Cables run through the middle of a robot joint inside this tube, which also carries the output's angle to an encoder at the rear. Take its front end as datum. It is bonded into an output disc with a 22.55 mm bore, 6.7 mm deep. Around it a rotor turns at 2,000 rpm, with a 28 mm bore up to 16.2 mm and 32.4 mm from 21.7 mm on. Between them sits a lip seal for a 25 mm shaft, its lip at 17.3 mm, which keeps gear grease in. The tube is pushed through that seal from the front. An encoder hub with a 22.52 mm bore slips over the last 10.2 mm and stops on the tube's end at 101 mm; two M3 cone-point screws at 96.7 mm, 90 degrees apart, must fix its angle. Cables need at least 18 mm. 500 a year.

Two diameters decide the section: cables inside, a spinning rotor outside. A 20 mm bore and 22.5 mm outside leave a 1.25 mm wall, so I use 42CrMo4, turned from drawn tube against a tailstock.

The seal needs a hard, smooth 25 mm track. I leave a raised band 8 mm wide from 13.7 mm, induction harden it and grind it to Ra 0.4. The lip lands near its middle and the band clears the rotor's bore by 1.5 mm. Behind it a 15 degree cone opens the lip gently as the tube is pushed in.

Two drilled seats, 1.8 mm at the mouth and 0.6 mm deep, take the cone points. They leave 0.65 mm of wall, and their 90 degree spacing lets the hub go on in one way only. Phosphating protects the rest, with the track masked.

CAD program (CadQuery, mm):

```python
"""Output tube."""

import math
import cadquery as cq

BORE = 20
EDGE = 0.3
LEAD_IN = 0.5
Z_TUBE = 3.3
TUBE_TRACK_D = 25
Z_TUBE_SEAL = 19.5
TUBE_D, TUBE_L = 22.5, 101
TUBE_TRACK, TUBE_TRACK_W = Z_TUBE_SEAL - 2.5 - Z_TUBE, 8
TUBE_CONE = (TUBE_TRACK_D - TUBE_D) / 2 / math.tan(math.radians(15))  # leads the seal's lip onto its track, DIN 3760
SET_SCREWS = [0, 90]
Z_SET_SCREWS = 100
SEAT_D, SEAT_DRILL, SEAT_DEPTH = 1.8, 1, 0.6  # their cones sit in these seats, so the hub goes on in one way only

tube = (
    cq.Workplane("XZ")
    .polyline([
        (BORE / 2, 0),
        (TUBE_D / 2, 0),
        (TUBE_D / 2, TUBE_TRACK),
        (TUBE_TRACK_D / 2 - LEAD_IN, TUBE_TRACK),
        (TUBE_TRACK_D / 2, TUBE_TRACK + LEAD_IN),
        (TUBE_TRACK_D / 2, TUBE_TRACK + TUBE_TRACK_W),
        (TUBE_D / 2, TUBE_TRACK + TUBE_TRACK_W + TUBE_CONE),
        (TUBE_D / 2, TUBE_L),
        (BORE / 2, TUBE_L),
    ])
    .close()
    .revolve(360, (0, 0, 0), (0, 1, 0))
    .faces("<Z").edges().chamfer(EDGE)
    .faces(">Z").edges(cq.selectors.RadiusNthSelector(0)).chamfer(LEAD_IN)
    .faces(">Z").edges(cq.selectors.RadiusNthSelector(-1)).chamfer(EDGE)
)

seat = (
    cq.Workplane("XZ", origin=(TUBE_D / 2, 0, Z_SET_SCREWS - Z_TUBE))
    .polyline([
        (0, 0),
        (0, SEAT_D / 2),
        (-(SEAT_D - SEAT_DRILL) / 2, SEAT_DRILL / 2),
        (-SEAT_DEPTH, SEAT_DRILL / 2),
        (-SEAT_DEPTH, 0),
    ])
    .close()
    .revolve(360, (0, 0, 0), (1, 0, 0))
)
for angle in SET_SCREWS:
    tube = tube.cut(seat.rotate((0, 0, 0), (0, 0, 1), angle))

result = tube
```
